We need 160 pivot pins a year for the lifting gear of an underwater dredger.

Each pin crosses a fork of two steel plates, 10 mm thick and 48 apart, with reamed 20 mm holes. Measure from the outer face of one plate; the far face is at 68 mm. Between the plates sits one of two things:
- a hydraulic cylinder's eye, 47 mm wide, pushing with up to 20 kN;
- an arm with a bronze bush at each side, 13 mm long and 20 in bore, loading the pin with up to 26 kN in all.

The parts swing slowly through about 35°. The fork must not be squeezed onto what turns in it. Crews pull the pins in the field with ordinary spanners, after months in silty water.

Bending decides here, not shear. The cylinder's 20 kN, spread over its eye, bends the pin with about 173 N m. On a 20 mm shank that is 220 MPa. 42CrMo4 carries this with a wide margin, and resists scoring in the bushes better than plain steel.

The pin is turned from bar, and coated with zinc flake against rust.

- **Shank:** 19.96 mm, which slides into the reamed holes.
- **Head:** a hexagon 27 mm across flats and 9 high, so a spanner can hold or free it.
- **Shoulder:** at 68.5 mm, half a millimetre beyond the fork. The nut's washer tightens on it, so the fork isn't drawn shut and the joint stays free.
- **Thread:** M16 on a 26 mm end, with a 4 mm relief behind it so that the nut runs right up to the shoulder.

A centre hole in the end supports the bar in the lathe.

The part in CadQuery (millimetres):

```python
"""Long pin. The underside of its head is z = 0, on the fork's outer face; the shank runs down, so the fork's far face is at z = -68."""

from math import cos, radians
import cadquery as cq

SLIP = 0.04  # taken off a shaft that slides into its bore

PIN_D = 20
UPRIGHT_T = 10
UPRIGHT_GAP = 48
UPRIGHT_W = UPRIGHT_GAP + 2 * UPRIGHT_T
PIN_AF = 27
PIN_HEAD = 9
PIN_THREAD = 26
PIN_FLOAT, PIN_RELIEF = 0.5, 4
PIN_CROWN = [(16, PIN_HEAD - 3), (13, PIN_HEAD), (0, PIN_HEAD)]


def half_section(points):
    return cq.Workplane("XZ").polyline(points).close()


def pin_section(grip):
    """Centre hole, thread and shank of a pivot pin, up to its head."""
    shoulder, r = -grip - PIN_FLOAT, PIN_D / 2 - SLIP / 2
    end, relief = shoulder - PIN_THREAD, shoulder - PIN_RELIEF
    return [
        (0, end + 4),
        (2.3, end),
        (8 - 1.5, end),
        (8, end + 1.5),
        (8, relief),
        (6.5, relief),
        (6.5, shoulder),
        (r - 0.5, shoulder),
        (r, shoulder + 0.5),
        (r, 0),
    ]


grip = UPRIGHT_W

crown = half_section([(0, 0), (16, 0), *PIN_CROWN]).revolve(360, (0, 0, 0), (0, 1, 0))
shank = half_section([*pin_section(grip), (0, 0)]).revolve(360, (0, 0, 0), (0, 1, 0))

result = (
    cq.Workplane("XY")
    .polygon(6, PIN_AF / cos(radians(30)))
    .extrude(PIN_HEAD)
    .intersect(crown)
    .union(shank)
)
```
